The left and right walls of a wood stove's firebox; 6,000 a year, preferably one pattern. Datum: stove centre at deck level; x outward, y along the wall, z up.

- Deck: 9 mm holes at (284, ±60), bolted from below.
- Front and rear plates end at x = 280. Their M6 bosses face inward at y = ±160, x = 270, z = 16 and 430. A lean on the open door pulls one corner with up to 500 N.
- The top lies on rope at z = 460. Its lugs have 13 mm countersinks at x = 293.5, y = ±106, z = 445.5, to be drawn down from outside.
- A loose baffle 582 mm wide, carrying the combustor, stands at z = 268. It has a notch 9 mm wide and 14 high at y = 0. Smoke must not pass its ends; a strip of insulating blanket, 35 x 19 mm and 192 long, is packed between each end and the wall.
- A fire shield hangs from an M6 thread at x = 288, y = 0, z = 230.
- One side needs a thermometer port at y = 50, z = 382.
- Castings fit to about 1 mm. The outside faces the room.

Turned half round, one casting serves both sides, so every feature is symmetrical about y = 0 except the thermometer port. Both plates carry that port, and each is plugged until a thermometer goes in.

I sand cast it in grey iron, show face down, bowed outward by 9 mm with raised panels. The ears stand 38 mm deep in the sand, and with straight sides would tear the mould as the pattern is drawn. So the ears, feet, ledge, key, rib, outer edges and the laps behind the corner seams narrow inward by 1.5 degrees, which takes 1 mm off an ear's top and underside at its tip; the sizes given here hold at the wall. The top edge falls inward by 0.8 mm, which its rope takes up. The plate's underside and both broad faces of each ear are cast with draft and stock, then milled square, as they bear on the deck, on the front and rear plates and under the corner bolts.

Only four 8 mm ears bear on the front and rear plates; elsewhere a 1 mm seam takes cement. A 500 N pull, 27 mm from the wall, bends a 24 mm high ear to about 53 MPa. Two feet, 22 mm high, hold the M8 threads for the deck bolts.

A 6 mm ledge carries the baffle, with a 6 mm key for its notch. Above it a rib closes most of the gap at the baffle's end, leaving 3.5 mm for growth. The blanket strip, packed behind the rib from the ledge to the top, stops the smoke there.

Bosses near the top edge hold M6 set screws 0.5 mm below the countersinks, so their cones wedge the top down.

CAD program (FreeCAD, mm):

```python
"""Side plate, drawn as the right wall. The origin lies on the floor under the stove's centre, 240 below the deck."""

from math import radians, tan

import FreeCAD as App
import Part
from FreeCAD import Vector

DECK = 240
SHELF_Z = 508
WALL_TOP = 700
WEB = 6
DRAFT = 1.5
CEMENT = 1
WALL_X, WALL_Y, INNER_X, INNER_Y, SEAM_X = 303, 178, 296, 171, 280
SIDE_BOW = 9
TIE_X, TIE_ZS, EAR_Y, EAR_T = 270, (256, 670), 160, 8  # corner bolts
FOOT_X, FOOT_Y, FOOT_H = 284, 60, 22  # bolts from below into the sides
LEDGE_X, LEDGE_Y, RIB_X = 278, 128, 294.5
KEY_W, KEY_H = 6, 12  # a key on each ledge locates the baffle
PIN_Y = 106
PIN_Z = 685
MONITOR_Y, MONITOR_Z = 50, 622  # plugged M6 port for the combustor's thermometer; both sides are one casting
BURN_X = 288
BURN_BOLT_Z = 470
PANEL_HALF, FRIEZE_ZS, PANEL_ZS = 151, (587, 657), (265, 573)
UP = Vector(0, 0, 1)
LEFT = Vector(-1, 0, 0)
RIGHT = Vector(1, 0, 0)
BOTH = (-1, 1)
PITCH = {6: 1, 8: 1.25}


def parallel(shape, axis, x=None):
    """The straight edges parallel to axis, or only those at x."""
    return [
        e
        for e in shape.Edges
        if isinstance(e.Curve, Part.Line)
        and e.tangentAt(e.FirstParameter).cross(axis).Length < 1e-6
        and (x is None or abs(e.CenterOfMass.x - x) < 1e-3)
    ]


def bowed(back, x, y, crown, draft=0):
    """A full-height block, flat at back and bowed from (x, -y) over crown to (x, y); draft narrows it towards back."""
    end = y - (x - back) * tan(radians(draft))
    arc = Part.Arc(Vector(x, -y, DECK), Vector(crown, 0, DECK), Vector(x, y, DECK)).toShape()
    rest = Part.makePolygon(
        [Vector(x, y, DECK), Vector(back, end, DECK), Vector(back, -end, DECK), Vector(x, -y, DECK)]
    )
    return Part.Face(Part.Wire([arc, *rest.Edges])).extrude(Vector(0, 0, WALL_TOP - DECK))


def wall(back, height=0):
    return bowed(back, WALL_X + height, WALL_Y + height, WALL_X + height + SIDE_BOW)


def block(xs, ys, zs):
    return Part.makeBox(xs[1] - xs[0], ys[1] - ys[0], zs[1] - zs[0], Vector(xs[0], ys[0], zs[0]))


def drafted(xs, ys, zs, ends=1, top=1, under=1):
    """A block that narrows by the draft from its root, at the greater x; 0 keeps a milled face square, -1 widens a cutter."""
    (x0, x1), (y0, y1), (z0, z1) = (sorted(span) for span in (xs, ys, zs))
    slope = (x1 - x0) * tan(radians(DRAFT))
    # the wedge narrows along its own y, which a quarter turn lays along -x
    wedge = Part.makeWedge(
        y0, -x1, z0, z0 + under * slope, y0 + ends * slope,
        y1, -x0, z1, z1 - top * slope, y1 - ends * slope,
    )
    return wedge.rotated(Vector(0, 0, 0), UP, 90)


def boss(x, y, z, d, tip):
    """Round boss, d across at the tip, drafted and blended into the wall."""
    height = x - tip
    root = d / 2 + height * tan(radians(DRAFT))
    outline = [(1, 0), (1, root + 3.5), (0, root + 3.5), (0, root), (-height, d / 2), (-height, 0), (1, 0)]
    profile = Part.Face(Part.makePolygon([Vector(x + a, y + r, z) for a, r in outline]))
    solid = profile.revolve(Vector(x, y, z), RIGHT, 360)
    corner = [e for e in solid.Edges if isinstance(e.Curve, Part.Circle) and abs(e.Curve.Radius - root) < 1e-6]
    return solid.makeFillet(2.5, corner)


def panel(inset, zs, x):
    return block((x, x + 50), (inset - PANEL_HALF, PANEL_HALF - inset), (zs[0] + inset, zs[1] - inset))


def bevelled(field, bevel):
    """Chamfers a field all round its bowed face."""
    solid = field.Solids[0]
    rim = [e for f in solid.Faces if isinstance(f.Surface, Part.Cylinder) for e in f.Edges]
    return solid.makeChamfer(bevel, rim)


def raised(field, height, bevel):
    """A raised field on a bowed wall, its face standing height off the wall's own."""
    return bevelled(field.common(wall(0, height)), bevel)


def sunk(field, height, bevel):
    """The cutter for a sunk field on a bowed wall."""
    return bevelled(field.cut(wall(0, height)), bevel)


def drilled(at, along, d, depth):
    point = Part.makeCone(d / 2, 0, 0.3 * d, at + along * depth, along)
    return Part.makeCylinder(d / 2, depth, at, along).fuse(point)


def tapped(at, along, size, depth):
    thread = Part.makeCylinder(size / 2, depth, at, along)
    drill = round(size - PITCH[size] + 0.01, 1)
    return drilled(at, along, drill, depth + 2 * PITCH[size]).fuse(thread)


SIDE_HOLES = [
    *[tapped(Vector(FOOT_X, s * FOOT_Y, DECK), UP, 8, 16) for s in BOTH],
    *[drilled(Vector(TIE_X, s * EAR_Y, z), Vector(0, -s, 0), 6.6, 9) for s in BOTH for z in TIE_ZS],
    *[tapped(Vector(WALL_X + 7, s * PIN_Y, PIN_Z), LEFT, 6, 19) for s in BOTH],
    tapped(Vector(BURN_X, 0, BURN_BOLT_Z), RIGHT, 6, 13),
    tapped(Vector(WALL_X + 7, MONITOR_Y, MONITOR_Z), LEFT, 6, 19),
]

side = bowed(SEAM_X + CEMENT, WALL_X, WALL_Y, WALL_X + SIDE_BOW, DRAFT)
side = side.makeFillet(4, parallel(side, UP, WALL_X))
side = side.makeChamfer(2.5, parallel(side, UP, SEAM_X + CEMENT))
side = side.cut(bowed(0, INNER_X, INNER_Y, WALL_X + 1, -DRAFT))
side = (
    side.cut(sunk(panel(0, (PANEL_ZS[0], FRIEZE_ZS[1]), INNER_X), -3, 2))
    .fuse(raised(panel(-1, (PANEL_ZS[1] + 1, FRIEZE_ZS[0] - 1), WALL_X - 3), -0.3, 1.5))
    .fuse(raised(panel(5, FRIEZE_ZS, WALL_X - 3), 0, 1.5))
    .cut(sunk(panel(11, FRIEZE_ZS, INNER_X), -3, 2))
    .fuse(raised(panel(9, PANEL_ZS, WALL_X - 3), 5, 4))
    .cut(sunk(panel(20, PANEL_ZS, INNER_X), -1, 4))
    .fuse(raised(panel(31, (PANEL_ZS[0] + 9, PANEL_ZS[1]), WALL_X), 3, 3))
)

# laps, ears and feet for the seams, the baffle's ledge and the rib that narrows the gap beside baffle and combustor
for s in BOTH:
    side = side.fuse(
        drafted((SEAM_X - 5, INNER_X + 1), (s * (INNER_Y + 2), s * (INNER_Y - WEB)), (TIE_ZS[0] + 20, TIE_ZS[1] - 20))
    )
    side = side.cut(
        drafted((SEAM_X - 5, SEAM_X + CEMENT), (s * WALL_Y, s * (INNER_Y - CEMENT)), (DECK, WALL_TOP), ends=-1)
    )  # only the ears bear
    for z in TIE_ZS:  # both broad faces of an ear are milled square
        ear = drafted((TIE_X - 11, WALL_X), (s * EAR_Y, s * (EAR_Y - EAR_T)), (z - 12, z + 12), ends=0)
        side = side.fuse(ear.makeFillet(3, parallel(ear, Vector(0, 1, 0))))
    # the feet are milled square below, with the wall's lower edge
    foot = drafted((FOOT_X - 11, WALL_X + 4), (s * FOOT_Y - 11, s * FOOT_Y + 11), (DECK, DECK + FOOT_H), under=0)
    side = side.fuse(foot.makeFillet(4, parallel(foot, UP, FOOT_X - 11)))
    side = side.fuse(boss(WALL_X, s * PIN_Y, PIN_Z, 16, RIB_X))
# the ledge's sloping top is at SHELF_Z under the baffle's edge
side = side.fuse(drafted((LEDGE_X, WALL_X + 2), (-LEDGE_Y, LEDGE_Y), (SHELF_Z - WEB, SHELF_Z + 0.4)))
for x, top in ((RIB_X, WALL_TOP), (LEDGE_X + 4, SHELF_Z + KEY_H)):
    side = side.fuse(drafted((x, WALL_X + 2), (-KEY_W / 2, KEY_W / 2), (SHELF_Z - WEB / 2, top)))
# draft on the top edge, under the rope
side = side.cut(
    drafted(
        (TIE_X, WALL_X + SIDE_BOW + 1), (-WALL_Y - 1, WALL_Y + 1), (WALL_TOP, WALL_TOP + WEB), ends=0, under=-1
    )
)
side = side.fuse(boss(WALL_X + 1, MONITOR_Y, MONITOR_Z, 14, RIB_X))
side = side.fuse(boss(WALL_X + 1, 0, BURN_BOLT_Z, 16, BURN_X))
for hole in SIDE_HOLES:
    side = side.cut(hole)

result = side.removeSplitter()
Part.show(result)
```
